Please design the floor of a small wooden keepsake box. It stands on a table in a dry room, carries up to 0.5 kg of jewellery and coins, and keeps the four walls square.

Datum: the middle of the inside, between the walls, x to the right, y to the rear.

- Front and back walls: 3 mm thick, centred on y = -45.5 and +45.5, running to x = ±50.5. Each has two tabs, 20 mm long, centred on x = ±23.
- Side walls: 3 mm thick, centred on x = ±45.5, running from y = -50.5 to +52.5. Each has two tabs, 19 mm long, centred on y = ±20.5.

All tabs reach 3 mm below the walls' lower edges and are glued. The walls must seat on the floor along their length. The box is lifted by its walls, so the joints carry the contents. Nothing may stand proud underneath. We need 300 a year.

The floor has to locate eight tabs and support four walls right to their ends. I make it a flat panel of 3 mm plywood: the tabs are 3 mm long, so they finish flush underneath.

The outline is 101 x 103 mm, which carries every wall end. That leaves 3.4 mm of wood outside the front and side slots and 5.4 mm behind the rear ones, more than the sheet's own thickness. The corners are rounded to 4 mm.

The slots are 3.2 mm wide, 0.2 mm over the walls, for glue. They are 0.6 mm longer than the tabs, so a tab never binds endways and the wall can drop onto its edge.

Strength is no issue. With 5 N in the middle of the 88 mm between the walls, bending is 5 x 88 / 4 = 110 N·mm, under 1 MPa.

Everything is a through cut, so the laser does it in one setting: slots first, while the panel is still held in the sheet, then the outline.

CAD program (CadQuery, mm):

```python
"""Base. Origin under the middle of the inside."""

import cadquery as cq

SHEET = 3  # set to the measured thickness of each lot
FIT = 0.2  # across the slots, filled with glue
END_PLAY = 0.6  # along the slots, so that every wall seats on the base
INSIDE = 88
LEDGE = 3.5  # the base and the wall ends stand out past the walls
REAR_LEDGE = 5.5  # wider, under the side walls' longer rear ends
BASE_R = 4
END_TAB, END_TAB_PITCH = 20, 46  # the back wall's are like the front's
SIDE_TAB, SIDE_TAB_PITCH = 19, 41  # tabs end flush with the underside
WALL_PITCH = INSIDE + SHEET
OUTSIDE = INSIDE + 2 * SHEET
WIDTH = OUTSIDE + 2 * LEDGE
FRONT_Y = -OUTSIDE / 2 - LEDGE
REAR_Y = OUTSIDE / 2 + REAR_LEDGE
DEPTH = REAR_Y - FRONT_Y

base = (
    cq.Workplane("XY")
    .center(0, (FRONT_Y + REAR_Y) / 2)
    .rect(WIDTH, DEPTH)
    .extrude(SHEET)
    .edges("|Z")
    .fillet(BASE_R)
)

end_slots = (
    cq.Workplane("XY")
    .rarray(END_TAB_PITCH, WALL_PITCH, 2, 2)
    .rect(END_TAB + END_PLAY, SHEET + FIT)
    .extrude(SHEET)
)
side_slots = (
    cq.Workplane("XY")
    .rarray(WALL_PITCH, SIDE_TAB_PITCH, 2, 2)
    .rect(SHEET + FIT, SIDE_TAB + END_PLAY)
    .extrude(SHEET)
)

result = base.cut(end_slots).cut(side_slots)
```
